On top of a helicopter's rotor hub, a beam teeters with the stabiliser bar and passes the bar's tilt to the blades.

Datum: the teeter axis X, crossing the bar's axis Y.
- Hub ears: inside faces 35.4 mm apart. They hold the pivot bearings, which are clamped through 1 mm washers by shoulder screws with M4 ends; the washers bear on this part at X = ±17.5.
- Bar: 8 mm, turning in two bushes 12 mm in diameter and 10 mm long, outer faces at Y = ±118.
- A bridge pinned on the bar at the centre, 10 mm along Y and 13 mm along X, rocks ±15 degrees.
- Two mixing levers pivot on M4 shoulder screws along X, against faces at (15, −108) and (−15, 108).
- The hub's flat saddle lies 10.9 mm below the axis and is 20 mm long along Y. Tilt must end on it at 10 degrees.

Each lever loads its pivot with about 70 N. Outdoors, in pesticide mist. 200 a year.

The saddle sets the beam's depth. At 10 degrees its underside meets the saddle's edge if it lies 9 mm below the axis: 9 / cos 10° + 10 × tan 10° = 10.9 mm. So the arms are 18 mm square.

An 11 mm bore runs the whole length for the bar, opened to 11.97 mm at each end to grip the bushes. It leaves 3.5 mm of wall, and 70 N at 108 mm bends that section with only about 8 MPa. Such a wall is too thin for a screw, though. The beam therefore widens to 15 mm at each lever's pivot, for 6.5 mm of M4 thread, and to 17.5 mm at the centre, for 5.5 mm.

A slot of 24 × 10.4 mm passes the bridge, with 0.2 mm on each side along the bar. Its length is for the rocking: at 15 degrees the bridge's square edges reach (6.5 + 9 × sin 15°) / cos 15° = 9.1 mm from the axis at the beam's top face, and the slot's 2.5 mm corners leave its sides straight to 9.5 mm. A slot of 21 mm with 3.2 mm corners would be straight only to 7.3 mm, and would jam the bridge at about 11 degrees, or at 5 if it lay against one side.

It is milled from 7075-T6 and bored from both ends, since one drill would wander over 236 mm. Tumbling and anodising finish it.

CAD program (FreeCAD, mm):

```python
"""Seesaw."""

import FreeCAD as App
import Part
from FreeCAD import Vector

X = Vector(1, 0, 0)
Y = Vector(0, 1, 0)
SIDES = (-1, 1)  # left, right
PITCH = {3: 0.5, 4: 0.7, 5: 0.8, 6: 1.0, 8: 1.25, 10: 1.5}  # ISO 261 coarse


def tap(place, way, d, depth, blind=True):
    """Tapped holes at their major diameter; a blind one has its core hole two pitches deeper."""
    holes = [Part.makeCylinder(d / 2, depth, place, way)]
    if blind:
        holes.append(Part.makeCylinder((d - PITCH[d]) / 2, depth + 2 * PITCH[d], place, way))
    return holes


SEESAW_HALF = 17.5
SEESAW_ARM = 9
MIXER_X = 15
MIXER_PIVOT = 108
SEESAW_END = 118

arm, end = SEESAW_ARM, SEESAW_END

# corners (x, y, radius)
half = [
    (-arm, -end, 0),
    (MIXER_X, -end, 0),
    (MIXER_X, 9 - MIXER_PIVOT, 3),
    (arm, 17 - MIXER_PIVOT, 7),
    (arm, -26, 7),
    (SEESAW_HALF, -14, 4),
    (SEESAW_HALF, 14, 4),
    (arm, 26, 7),
]
corners = half + [(-x, -y, r) for x, y, r in half]
points = [Vector(x, y, -arm) for x, y, r in corners]
seesaw = Part.Face(Part.makePolygon(points + points[:1])).extrude(Vector(0, 0, 2 * arm))

# round the upright edges, whose centres lie at z = 0
for radius in (3, 4, 7):
    centres = [Vector(x, y, 0) for x, y, r in corners if r == radius]
    edges = [e for e in seesaw.Edges if any((e.CenterOfMass - c).Length < 1e-4 for c in centres)]
    seesaw = seesaw.makeFillet(radius, edges)

# the bridge rocks 15 degrees in it, clear of the corners
window = Part.makeBox(24, 10.4, 2 * arm, Vector(-12, -5.2, -arm))
window = window.makeFillet(2.5, [e for e in window.Edges if e.BoundBox.ZLength > arm])

cuts = [window, Part.makeCylinder(11 / 2, 2 * end, Vector(0, -end, 0), Y)]
for hand in SIDES:
    cuts.append(Part.makeCylinder(11.97 / 2, 10, Vector(0, hand * end, 0), Y * -hand))
for hand in SIDES:
    cuts += tap(Vector(hand * MIXER_X, -hand * MIXER_PIVOT, 0), X * -hand, 4, 6.5)
    cuts += tap(Vector(hand * SEESAW_HALF, 0, 0), X * -hand, 4, 5.5, blind=False)

for tool in cuts:
    seesaw = seesaw.cut(tool)

result = seesaw.removeSplitter()
Part.show(result)
```
